This fairing turns with a drone's lower rotor at up to 8,000 rpm and smooths the air round hub and motor. Heights are from the blades' plane. The hub is a 50 mm disc from -4 to +5 mm, open inside 46 mm at its top, and drawn out along the blade line to two ears that reach 32.8 mm; their flanks leave the disc 44° from that line. Two blade roots of 12 x 4 mm pass outward. The 45 mm motor stands in the hub, up to +13 mm, and the fairing must come off over it. A fixed bracket above the motor widens to 39 mm at +20 mm and to 70 mm at +29 mm, and the rim of another turning cover begins at -20.5 mm; that cover's six vanes, 25.5 to 29.5 mm from the axis, reach up to -15.5 mm. Blade screws are driven from below. Eighty are needed a year, for outdoor use.

Nothing but its own spin loads this piece: at 34 mm radius and 8,000 rpm the rim runs at 28 m/s, which gives under 1 MPa of hoop stress. A 0.8 mm shell in powder-printed PA12 is enough, and printing forms the inner webs with it.

The shell is 68 mm across and 31 mm high, from -16.5 to +14.5 mm. Its top has a 46.6 mm hole that passes the motor, and its bottom is open for the screwdriver. Two slots clear the blade roots by 0.3 mm all round.

Four 1 mm webs stand on the hub's upper rim and reach down round its edge with 0.1 mm of play, so they set height and centre while the epoxy cures. They lie 55° from the blade line, outside the ears' flanks.

The part in CadQuery (millimetres):

```python
"""Lower cowl. The blades' plane lies at z = -41."""

import cadquery as cq

WALL = 1
THIN = 0.8
GLUE = 0.1
MOTOR_D = 45
COWL_D = 68
COWL_H = 31
COWL_TOP_D = 58
COWL_CHAMFER = 6
LOWER_COWL_Z = -57.5
CUP_R = MOTOR_D / 2 + 0.5
FORK_R = 25
EARS = (2, 3)
TANG = (12, 4)
LOWER_BLADE_Z = -41


def outline(points):
    return cq.Workplane("XZ").polyline(points).close()


def cowl_section(z, inset):
    r, top = COWL_D / 2 - inset, z + COWL_H - inset
    return outline([
        (0, z - inset),
        (r - 0.5, z - inset),
        (r, z - inset + 0.5),
        (r, z + COWL_H - COWL_CHAMFER - inset / 3),
        (r - 2, top - 2),
        (COWL_TOP_D / 2 - inset / 2, top),
        (0, top),
    ])


def make_lower_cowl():
    top, rim = LOWER_COWL_Z + COWL_H, LOWER_BLADE_Z + TANG[1] / 2 + EARS[1]
    cowl = cowl_section(LOWER_COWL_Z, 0).revolve(360, (0, 0, 0), (0, 1, 0))
    cowl = cowl.cut(cowl_section(LOWER_COWL_Z, THIN).revolve(360, (0, 0, 0), (0, 1, 0)))

    web = outline([
        (FORK_R + GLUE, rim - 8),
        (COWL_D / 2 - THIN / 2, rim - 8),
        (COWL_D / 2 - THIN / 2, top - COWL_CHAMFER),
        (COWL_TOP_D / 2, top - THIN / 2),
        (CUP_R + 0.5, top - THIN / 2),
        (CUP_R + 0.5, rim),
        (FORK_R + GLUE, rim),
    ]).extrude(WALL / 2, both=True)
    for turn in (55, 125, 235, 305):  # webs that stand on the hub's rim and centre on it
        cowl = cowl.union(web.rotate((0, 0, 0), (0, 0, 1), turn))

    # it slides off over the motor
    cowl = cowl.cut(cq.Workplane("XY", origin=(0, 0, top)).circle(CUP_R + 0.3).extrude(3, both=True))
    return cowl.cut(
        cq.Workplane("XY", origin=(0, 0, LOWER_BLADE_Z)).box(2 * COWL_D, TANG[0] + 0.6, TANG[1] + 0.6)
    )


result = make_lower_cowl()
```
